Holds the thrust bearings of a ball screw at the foot of an electric cylinder and surrounds the coupling below them. Heights in mm from its seating face on the motor plate.

- Motor plate: recess 62 H7, 3 deep.
- Barrel: bore 58 H8; its end face sits at 3.4 and must clamp this part against the plate.
- Bearings: two 7201, 32 outside and 10 wide each, their upper face at 80. A retainer ring with four M4 screws on a 44 circle presses on them from above.
- A lock nut, 17 across flats, turns under the bearings from 52 to 60.
- The coupling sweeps 46, up to height 49.
- The coupling's clamp screw lies at height 41, 14.5 off the axis. A 5 mm hexagon key must reach it before the barrel goes on.
- Thrust: 4,000 N, both ways.
- Yearly need: 360.

Screw, barrel and motor line up through this part, so both outside registers and the bearing seat are turned in one chucking, from 6061-T6. A collar of 62 f7, 3.4 mm thick, sits in the plate and is clamped by the barrel. Above it the body is 58 f7.

The bearing seat is 19.4 mm deep for 20 mm of bearings. The retainer therefore presses on the rings and never lands on the housing.

Downward thrust goes into a 5 mm shoulder with a 27 mm bore, which lets the lock nut turn. The shoulder shears on a 32 mm circle: 4,000 / (π × 32 × 5) = 8 MPa. Below it, a 48 mm room clears the coupling and leaves a 5 mm wall. A 9 mm hole in line with the clamp screw lets the key in.

The model, in CadQuery:

```python
"""Bearing housing."""

import math
import cadquery as cq


def cos(angle):
    return math.cos(math.radians(angle))


def grid(x, y, x0=0, y0=0):
    """Four places at plus and minus x and y about (x0, y0)."""
    return [(x0 + x, y0 + y), (x0 - x, y0 + y), (x0 - x, y0 - y), (x0 + x, y0 - y)]


PITCH = {3: 0.5, 4: 0.7, 5: 0.8, 6: 1, 8: 1.25, 10: 1.5, 12: 1.75}  # ISO metric coarse
LEAD_IN = 0.5
MOTOR_AT, MOTOR_PLATE_T = 280, 18
SHAFT_L = 35
JAW_L = 13
SCREW_HUB_L = 16
CLAMP_SCREW_X = 14.5
COUPLING_ROOM = 48
BARREL_BORE = 58
HOUSING_FLANGE_D, HOUSING_FLANGE_T, HOUSING_SUNK, REGISTER_PLAY = 62, 3.4, 3, 0.06
HOUSING_AT = MOTOR_AT + MOTOR_PLATE_T - HOUSING_SUNK
THRUST = (12, 32, 10)  # bearing 7201
SCREW_AT, THRUST_SHOULDER, SHOULDER_T, CLAMP_GAP = 375, 27, 5, 0.6
THRUST_AT = SCREW_AT - 2 * THRUST[2]
HOUSING_L = SCREW_AT - CLAMP_GAP - HOUSING_AT
KEY_HOLE_D, KEY_HOLE_AT, HUB_TURN = 9, MOTOR_AT + SHAFT_L + JAW_L + SCREW_HUB_L / 2, 60  # in line with the clamp screw of the screw's hub
RETAINER_THREAD = 13
RETAINER_HOLES = grid(22 * cos(45), 22 * cos(45))


def blind_threads(body, points, thread, depth):
    """Tapped downward from the top face; the core hole goes three pitches further."""
    return (
        body.faces(">Z")
        .workplane(origin=(0, 0, 0))
        .pushPoints(points)
        .cboreHole(thread - PITCH[thread], thread, depth, depth + 3 * PITCH[thread])
    )


def turned(profile):
    """A body of revolution about z from (diameter, z) points."""
    return (
        cq.Workplane("XZ")
        .polyline([(d / 2, z) for d, z in profile])
        .close()
        .revolve(360, (0, 0, 0), (0, 1, 0))
    )


REGISTER_D, COLLAR_D, THRUST_Z = BARREL_BORE - REGISTER_PLAY, HOUSING_FLANGE_D - REGISTER_PLAY, THRUST_AT - HOUSING_AT  # both registers at the small end of f7
HOUSING_OUTSIDE = [(COLLAR_D - 2 * LEAD_IN, 0), (COLLAR_D, LEAD_IN), (COLLAR_D, HOUSING_FLANGE_T), (REGISTER_D, HOUSING_FLANGE_T), (REGISTER_D, HOUSING_L - 1), (REGISTER_D - 2, HOUSING_L)]
HOUSING_INSIDE = [(COUPLING_ROOM, 0), (COUPLING_ROOM, THRUST_Z - SHOULDER_T), (THRUST_SHOULDER, THRUST_Z - SHOULDER_T), (THRUST_SHOULDER, THRUST_Z), (THRUST[1], THRUST_Z), (THRUST[1], HOUSING_L - LEAD_IN), (THRUST[1] + 2 * LEAD_IN, HOUSING_L)]
KEY_HOLE = cq.Plane(origin=(-CLAMP_SCREW_X, 0, KEY_HOLE_AT - HOUSING_AT), xDir=(1, 0, 0), normal=(0, 1, 0))  # z points out, along the clamp screw

key_hole = (
    cq.Workplane(KEY_HOLE)
    .circle(KEY_HOLE_D / 2)
    .extrude(BARREL_BORE)
    .rotate((0, 0, 0), (0, 0, 1), HUB_TURN)
)

housing = turned([*HOUSING_OUTSIDE, *reversed(HOUSING_INSIDE)])
housing = blind_threads(housing, RETAINER_HOLES, 4, RETAINER_THREAD)
housing = housing.cut(key_hole)

result = housing
```
